An M12 × 1.25 nut, 18 mm across flats, clamps an aluminium pump rotor onto its shaft, and this part spreads the nut's force. It lies in a pocket of the rotor, 32 mm wide with a 1.5 mm radius round its floor; in that floor opens the rotor's 19.5 mm bore, and the shaft's thick seat ends 3 mm below the floor, with only its 12 mm threaded end going on upward. The whole turns at 36,000 rpm in high vacuum, so the part must stay centred by itself each time the nut is refitted. We need 400 a year.

The nut's flats are narrower than the rotor's bore, 18 mm against 19.5, so without a washer only its corners would touch the aluminium. A 28 mm washer bears on 317 mm² of the pocket's floor and stays 0.5 mm clear of the radius round it. It is 3 mm thick, turned from 304.

Its 12.5 mm hole is too loose to centre it. Resting 0.25 mm off the axis, a plain washer of 11.7 g would pull with 0.0117 × 0.00025 × 3,770² = 42 N at full speed. So a spigot of 19.47 mm reaches into the rotor's bore and holds it to 0.015 mm, or about 3 N.

The spigot is 2 mm long. That leaves 1 mm to the end of the shaft's seat, so the nut always clamps the rotor and never the shaft.

The model, in FreeCAD:

```python
"""Rotor washer."""

import FreeCAD as App
import Part
from FreeCAD import Vector

M12_CLEAR = 12.5
CLOSE_FIT = 0.03
HUB_BORE = 19.5
WASHER_D = 28
WASHER_T = 3
CHAMFER = 0.3


def section(*corners):
    """Half section through corners (diameter, z)."""
    points = [Vector(d / 2, 0, z) for d, z in corners]
    return Part.Face(Part.makePolygon(points + points[:1]))


spigot = HUB_BORE - CLOSE_FIT  # centres it in the rotor
profile = section(
    (M12_CLEAR, -2),
    (spigot - 2 * CHAMFER, -2),
    (spigot, -2 + CHAMFER),
    (spigot, 0),
    (WASHER_D, 0),
    (WASHER_D, WASHER_T - CHAMFER),
    (WASHER_D - 2 * CHAMFER, WASHER_T),
    (M12_CLEAR, WASHER_T),
)
washer = profile.revolve(Vector(0, 0, 0), Vector(0, 0, 1), 360)

result = washer
Part.show(result)
```
